Inside the ring-shaped frame of a slab lifter sits a steel cabinet with pump and battery, 17 kg in all. Two cross members carry it from behind, and this is one of them.

- The frame's side members are 300.4 apart, with flat inner faces.
- The cabinet's flat back rests against the part. Two M8 bolts, 105 to either side of the middle, hold it, and their heads are tightened from behind.
- When the lifter is set down hard, allow five times the cabinet's weight, in any direction.
- There is 48.8 mm between the cabinet's back and the frame's rear face.

The slab lifter stands outdoors. 120 pieces a year.

A flat bar across the opening is enough. Five times 17 kg is about 830 N, or 210 N at each of the four bolts. Each bolt sits 45 from the frame, so with freely supported ends the moment is 9.5 N m.

I take S355, 30 wide and 4.76 thick. Across a 9 mm bolt hole 21 mm remains, and the stress there is about 120 MPa. The welded ends lower it further. The width also leaves 10.5 mm of metal on either side of each hole.

The length is that of the opening, 300.4, and both ends are welded to the side members. The flat face gives the cabinet's thin back a straight seat, and most of the space behind stays free for spanners. It is laser cut with its two holes, so they match the cabinet without marking out, and coated with the frame.

CAD program (CadQuery, mm):

```python
"""Cabinet bearer."""

import cadquery as cq

SIDES = (-1, 1)
LIGHT = 4.76
STUD_HOLE = 9
FRAME_W = 402
TUBE_WIDE = 50.8
BEARER_W, BEARER_L = 30, FRAME_W - 2 * TUBE_WIDE
CAB_BOLTS = [(a * 105, b * 155) for a in SIDES for b in SIDES]

result = (
    cq.Workplane("XY")
    .box(BEARER_L, BEARER_W, LIGHT, centered=(True, True, False))
    .faces(">Z")
    .workplane(origin=(0, 0, LIGHT))
    .pushPoints([(x, 0) for x, z in CAB_BOLTS if z > 0])
    .hole(STUD_HOLE)
)
```
